Each end of a small motor's shaft needs a radial bearing that runs for life without oiling. One design serves both ends, so 1,000,000 are needed a year.

- Shaft: 3.17 mm h5, hardened and ground, up to 6,500 rpm free and 5,600 rpm loaded, both ways.
- Load: up to 7.4 N radial.
- Housing, from the inner face of its lip: a steel seat 10.5 ±0.025 mm in diameter, straight for at least 2.7 mm and then flaring, 4.5 mm deep in all, with a 0.2 mm corner radius at the lip. The lip is at least 1 mm thick and has an 8.2 mm hole. The seat is sized before zinc plating. At the front it lies in a boss 12.9 mm across, which must stay under 13 mm with its zinc and the bearing in.
- The bearing must stay put by itself and keep running play once fitted.
- A nylon washer, 7 mm across, may rub on the inner face.
- Indoor air up to 40 °C.

Over 4.2 mm of plain bore, 7.4 N is 0.56 MPa. At 0.93 m/s that gives 0.5 MPa m/s, well suited to oil-filled sintered bronze, which also needs no service. Pressing powder gives the whole shape in one stroke, and sizing then sets the diameters.

The outside is 10.56 mm, nominally 0.06 mm tight in its seat. Pressing closes the bore a little, so it is made 3.2 mm H6, with 0.030 to 0.043 mm over the shaft before fitting.

A 0.4 mm chamfer clears the seat's corner radius. The 0.15 mm flat beside it spares the punch a feather edge. A 7.9 mm nose, 0.7 mm high, stands in the lip's hole and adds bronze to store oil. Its bore flares to 4.8 mm as a well that catches oil creeping along the shaft.

The well and the 0.3 mm lead-in at the bore's other end each have a 0.15 mm flat too, where they meet the bore. Without it, both punches would run out to a feather edge against the core rod. The flats take nothing from the 4.2 mm of plain bore.

CAD program (FreeCAD, mm):

```python
"""Bush. Oil-filled sleeve bearing; its nose, with an oil well, stands in the mouth of the boss."""

import FreeCAD as App
import Part
from FreeCAD import Vector

WALL = 1.2  # of the front boss, round the seat
BOSS_D = 12.9  # pilot of the RS-540/545 mounting face: under 13 with its zinc and the bush pressed in
BUSH_BORE = 3.2  # H6 as made; pressed into its seat, it closes to a running fit on the h5 shaft
BUSH_SEAT_D = BOSS_D - 2 * WALL
BUSH_D = BUSH_SEAT_D + 0.06  # 0.03 to 0.09 tight with the zinc, which swells the boss by 0.08 at most
BUSH_L = 4.5
BUSH_NOSE_D = 7.9
BUSH_NOSE_H = 0.7
BUSH_WELL_D = 4.8
BUSH_CHAMFER, BUSH_LAND = 0.4, 0.15  # the land, at the rim and at the bore, spares the punches a feather edge
LEAD_IN = 0.3

bore, rim = BUSH_BORE / 2, BUSH_D / 2
land, face = rim - BUSH_LAND, rim - BUSH_LAND - BUSH_CHAMFER
corners = [(bore, 0), (bore + BUSH_LAND, 0), (BUSH_WELL_D / 2, -BUSH_NOSE_H), (BUSH_NOSE_D / 2 - BUSH_LAND, -BUSH_NOSE_H), (BUSH_NOSE_D / 2, 0),
           (face, 0), (land, BUSH_CHAMFER), (rim, BUSH_CHAMFER), (rim, BUSH_L - BUSH_CHAMFER), (land, BUSH_L - BUSH_CHAMFER),
           (face, BUSH_L), (bore + BUSH_LAND + LEAD_IN, BUSH_L), (bore + BUSH_LAND, BUSH_L - LEAD_IN), (bore, BUSH_L - LEAD_IN)]
section = Part.Face(Part.makePolygon([Vector(x, 0, z) for x, z in corners + corners[:1]]))
bush = section.revolve(Vector(0, 0, 0), Vector(0, 0, 1), 360)

result = bush
Part.show(result)
```
